- The tapered chimney of a miner's-pattern lantern: it carries the hot gas up and the hanging load down. Datum: the floor of the cup that it stands in, up positive.
- The cup is 91.6 mm inside with a 1.8 mm corner radius. Its wall is straight to +6.8, then is rolled inward over the bonnet's foot, to 89.9 mm inside at +10.8. Six laser tacks join that rim to the bonnet.
- A cap sits on top, its underside falling outward at 3.5 degrees from +142 at the middle. Six 5 mm rivets hold it on a 60 mm circle. Its rim hangs to +131.8, 91 mm across.
- A washer and spread wire legs, about 10 mm across, hang under the cap's centre.
- A nameplate is held by two 4 mm rivets at +64.8, 54 degrees either side of the front.
- At least 800 mm² of vents must show below the cap's rim.
- 35 N pull, 5 N·m twist.
- The maker presses kitchenware; its rolls need a dozen passes for a cone. 20,000 a year.

Rolling 20,000 cones at a dozen passes each is too slow, so the shell is drawn like a beaker, in stages with an anneal. It has no seam. The 2.6 degree taper opens downward, so the punch comes out. Sheet of 0.5 mm stainless steel 304 keeps the tall piece light. How far it thins in the draw needs a tool trial.

The foot steps out to 91.2 mm, so the cup's rolled rim closes over a real shoulder. A round foot could still turn in it, so the six tacks take the twist, at under 20 N each.

At the top the sheet turns in to a sloped flange that matches the cap. It takes the rivets at 6 N each. Its 42 mm opening clears the washer and legs.

Six U-shaped vents, 16 mm wide, have their round ends below the cap's rim, where each shows 100 + 48 mm². That is about 890 mm² in all. Their square ends run up behind the rim, out of sight. Cams punch them from the side after drawing.

The part in FreeCAD (millimetres):

```python
"""Bonnet. Heights are from the lamp's foot: the cup's floor, the brief's datum, is at Z = 111.2."""

import FreeCAD as App
import Part
from FreeCAD import Vector
from math import radians, sqrt, tan

SHEET = 0.8  # the cap's
BEND = 3 * SHEET  # outside radius of the bonnet's drawn corner under the cap
RING_D = 94
UPPER_T = 1.2
RING_BEND = 1.5  # inside radius of the cup's corner, in thicknesses
UPPER_Z = 110
CRIMP_Z = 118
CRIMP_R = 6
BONNET_T, BONNET_PLAY = 0.5, 0.2  # drawn without a seam, like a beaker; its foot steps out under the cup's rim
BONNET_D = 89.5
BONNET_Z = 123
TAPER = 2.6
BONNET_BORE = 42  # opening in the flange under the cap
VENTS, VENT_D, VENT_Z, VENT_TURN = 6, 16, 240, -100  # U-shaped: they run straight up behind the cap's rim
VENT_RISE, VENT_R = 7.5, 2  # their square upper end
CAP_TOP = 254
CAP_SHOULDER_D = 85
CAP_FLAT_D, CROWN, CROWN_R = 24, 3.5, 200
CAP_RIVETS, RIVET_CIRCLE, RIVET_TURN = 6, 60, -4.5
CAP_RIVET, NAME_RIVET = (5, 6, 11.2, 2.5), (4, 5, 9, 2)  # DIN 674: shank, length, head, head's height
RIVET_PLAY = 0.2
NAME_T = 0.5
NAME_Z = 176
NAME_RIVET_ANGLE = 54


def pressed(line, radii, thickness):
    """Section of a shell of even thickness, on the right of a line of (radius, height) corners."""
    points = [Vector(r, 0, z) for r, z in line]
    ways = [(b - a).normalize() for a, b in zip(points, points[1:])]
    rights = [Vector(w.z, 0, -w.x) for w in ways]

    path = [(points[0], rights[0])]  # points with their normals; three for each rounded corner
    for i, r in enumerate(radii):
        corner, before, after = points[i + 1], rights[i], rights[i + 1]
        reach = r * tan(ways[i].getAngle(ways[i + 1]) / 2)
        start, end = corner - ways[i] * reach, corner + ways[i + 1] * reach
        bend = r if ways[i + 1].dot(before) > 0 else -r  # positive to the right
        halfway = (before + after).normalize()
        path += [(start, before), (start + before * bend - halfway * bend, halfway), (end, after)]
    path.append((points[-1], rights[-1]))

    outer = [p for p, n in path]
    inner = [p + n * thickness for p, n in path]
    edges = [
        Part.LineSegment(inner[0], outer[0]).toShape(),
        Part.LineSegment(outer[-1], inner[-1]).toShape(),
    ]
    for side in (outer, inner):
        last = side[0]
        for start, middle, end in zip(side[1::3], side[2::3], side[3::3]):
            edges.append(Part.LineSegment(last, start).toShape())
            edges.append(Part.Arc(start, middle, end).toShape())
            last = end
        edges.append(Part.LineSegment(last, side[-1]).toShape())
    return Part.Face(Part.Wire(Part.sortEdges(edges)[0]))


def bonnet_r(z):
    return BONNET_D / 2 - (z - BONNET_Z) * tan(radians(TAPER))


def crown_z(r):
    return CAP_TOP - (r - CAP_FLAT_D / 2) * tan(radians(CROWN))


UPPER_R = RING_BEND * UPPER_T
CUP_R, CUP_Z = RING_D / 2 - UPPER_T, UPPER_Z + UPPER_T
CRIMP_SLOPE = (CUP_R - BONNET_D / 2) / (BONNET_Z - CRIMP_Z)
BONNET_FOOT = [(CUP_R - BONNET_PLAY, CRIMP_Z + BONNET_PLAY / CRIMP_SLOPE),  # it stands in the cup's corner
               (CUP_R - BONNET_PLAY, CUP_Z + UPPER_R - sqrt(UPPER_R**2 - (UPPER_R - BONNET_PLAY) ** 2))]
BONNET_TOP_R = bonnet_r(crown_z(CAP_SHOULDER_D / 2) - SHEET)
BONNET = ([(0, CAP_TOP - SHEET), (CAP_FLAT_D / 2, CAP_TOP - SHEET), (BONNET_TOP_R, crown_z(BONNET_TOP_R) - SHEET),
           (BONNET_D / 2, BONNET_Z), *BONNET_FOOT], [CROWN_R, BEND, CRIMP_R, CRIMP_R], BONNET_T)
cap_rivet_angles = [RIVET_TURN + i * 360 / CAP_RIVETS for i in range(CAP_RIVETS)]
name_rivet_angles = [side * NAME_RIVET_ANGLE - 90 for side in (-1, 1)]
vent_angles = [VENT_TURN + i * 360 / VENTS for i in range(VENTS)]


def tilted(r, z, angle):
    """Placement at a radius and height, leaning outwards by an angle."""
    return App.Placement(Vector(r, 0, z), App.Rotation(Vector(0, 1, 0), angle))


def vent(z):
    """A vent's outline, about the middle of its round end; x points down the bonnet."""
    half = VENT_D / 2
    inset = VENT_R * (1 - sqrt(0.5))  # of a rounded corner's middle
    a, b = Vector(0, half, z), Vector(VENT_R - VENT_RISE, half, z)
    c, d = Vector(-VENT_RISE, half - VENT_R, z), Vector(-VENT_RISE, VENT_R - half, z)
    e, f = Vector(VENT_R - VENT_RISE, -half, z), Vector(0, -half, z)
    return Part.Wire([
        Part.LineSegment(a, b).toShape(),
        Part.Arc(b, Vector(inset - VENT_RISE, half - inset, z), c).toShape(),
        Part.LineSegment(c, d).toShape(),
        Part.Arc(d, Vector(inset - VENT_RISE, inset - half, z), e).toShape(),
        Part.LineSegment(e, f).toShape(),
        Part.Arc(f, Vector(half, 0, z), a).toShape(),
    ])


bonnet = pressed(*BONNET).revolve(Vector(0, 0, 0), Vector(0, 0, 1), 360)
bonnet = bonnet.cut(Part.makeCylinder(BONNET_BORE / 2, 5, Vector(0, 0, CAP_TOP - 5)))

vent_cut = Part.Face(vent(-3)).extrude(Vector(0, 0, 6))
vent_cut.Placement = tilted(bonnet_r(VENT_Z), VENT_Z, 90 - TAPER)
cap_rivet_hole = Part.makeCylinder((CAP_RIVET[0] + RIVET_PLAY) / 2, 3)
cap_rivet_hole.Placement = tilted(RIVET_CIRCLE / 2, crown_z(RIVET_CIRCLE / 2), CROWN) * App.Placement(
    Vector(0, 0, -3), App.Rotation()
)
name_rivet_hole = Part.makeCylinder((NAME_RIVET[0] + RIVET_PLAY) / 2, 3)
name_rivet_hole.Placement = tilted(bonnet_r(NAME_Z) + NAME_T, NAME_Z, 90 - TAPER) * App.Placement(
    Vector(0, 0, -3), App.Rotation()
)
for tool, angles in (
    (vent_cut, vent_angles),
    (cap_rivet_hole, cap_rivet_angles),
    (name_rivet_hole, name_rivet_angles),
):
    for angle in angles:
        bonnet = bonnet.cut(tool.rotated(Vector(0, 0, 0), Vector(0, 0, 1), angle))

result = bonnet.removeSplitter()
Part.show(result)
```
